The front of a serving robot's base has a slot for a laser scanner, and above it a depth camera. One piece must roof the slot and carry the camera. Datum: the floor under the drive axle; x across, y rearward, z up.

- Deck: top at z 200, front edge at y −130; M4 threads at x −120, 0 and 120, y −119.
- Scanner: its top is at z 151, and the slot is open up to z 153.
- The slot's back wall stands at y −145 and reaches z 151.
- Outer shell: its inner face follows a plan 458 mm wide, with its front at y −247, crowned to about 990 mm radius, and corners of 94 mm.
- Camera bracket: two M3 screws from above at x ±55, y −178; about 0.2 kg with the camera.
- Stray infrared light must not be reflected.
- 1,500 a year.

The roof lies 46 mm below the deck that supports it, so the piece is a Z: a flange on the deck, a riser and a shelf. I bend it from 2 mm aluminium, ample for a load of 0.2 kg.

The shelf's underside is at z 153.5, just above the slot and 2.5 mm over the scanner. Its edge follows the shell's plan with about 1.4 mm to spare, so little light passes round it. At the rear it reaches y −143 and covers the slot's back wall.

From there back it narrows to 270 mm for the riser and the flange, which still takes in all three screws. The riser stands 3 mm ahead of the deck's edge.

The camera bracket's holes are seats for M3 clinch nuts, since 2 mm of aluminium is too thin to tap. A matt black powder coat soaks up stray light.

The model, in CadQuery:

```python
"""Sensor shelf. The roof of the lidar slot, hung from the deck."""

import cadquery as cq

CLEAR = {3: 3.4, 4: 4.5, 5: 5.5, 6: 6.6, 8: 9}  # clearance holes, ISO 273 medium
SEAT = {3: 4.2, 4: 5.4, 6: 8.7, 10: 14}  # holes for self-clinching nuts
BASE_W, BASE_L, BASE_CORNER, BASE_CROWN = 480, 516, 105, 1000
SLOT_HIGH = 153
BASE_TOP = 228
SLOT_END = -147
DECK_TOP = 200
THIN = 2
DECK_FRONT = -130
SHELF_Z, SHELF_SCREWS = SLOT_HIGH + 0.5, [(-120, -119), (0, -119), (120, -119)]
CAMERA_FEET = [(-55, -178), (55, -178)]


def base_plan(inset):
    """The front of the base's plan, with straight sides, a crowned end and round corners."""
    crown = (
        cq.Workplane("XY")
        .center(0, BASE_CROWN - BASE_L / 2)
        .circle(BASE_CROWN - inset)
        .extrude(BASE_TOP)
    )
    return (
        cq.Workplane("XY")
        .rect(BASE_W - 2 * inset, BASE_L)
        .extrude(BASE_TOP)
        .intersect(crown)
        .edges("|Z")
        .edges("<Y")
        .fillet(BASE_CORNER - inset)
    )


y = DECK_FRONT - 3

# The bent sheet. Every bend has an inside radius of one thickness.
sheet = (
    cq.Workplane("YZ")
    .moveTo(-BASE_L / 2, SHELF_Z)
    .lineTo(y - 2 * THIN, SHELF_Z)
    .tangentArcPoint((2 * THIN, 2 * THIN))
    .lineTo(y, DECK_TOP - THIN)
    .tangentArcPoint((THIN, THIN))
    .lineTo(y + 22, DECK_TOP)
    .lineTo(y + 22, DECK_TOP + THIN)
    .lineTo(y + THIN, DECK_TOP + THIN)
    .tangentArcPoint((-2 * THIN, -2 * THIN))
    .lineTo(y - THIN, SHELF_Z + 2 * THIN)
    .tangentArcPoint((-THIN, -THIN))
    .lineTo(-BASE_L / 2, SHELF_Z + THIN)
    .close()
    .extrude(BASE_W, both=True)
)

# The full width in front, narrowed to the flange behind
outline = (
    cq.Workplane("XY")
    .polyline([
        (BASE_W, -BASE_L), (BASE_W, SLOT_END + 4), (135, SLOT_END + 4), (135, y + 22),
        (-135, y + 22), (-135, SLOT_END + 4), (-BASE_W, SLOT_END + 4), (-BASE_W, -BASE_L),
    ])
    .close()
    .extrude(BASE_TOP)
)
outline = (
    outline.edges("|Z")
    .edges(cq.selectors.BoxSelector((-136, SLOT_END + 3, 0), (136, SLOT_END + 5, BASE_TOP)))
    .fillet(2)
)
outline = outline.edges("|Z").edges(">Y").fillet(5)

screws = cq.Workplane("XY").pushPoints(SHELF_SCREWS).circle(CLEAR[4] / 2).extrude(BASE_TOP)
feet = cq.Workplane("XY").pushPoints(CAMERA_FEET).circle(SEAT[3] / 2).extrude(BASE_TOP)

result = sheet.intersect(base_plan(12.5)).intersect(outline).cut(screws).cut(feet)
```
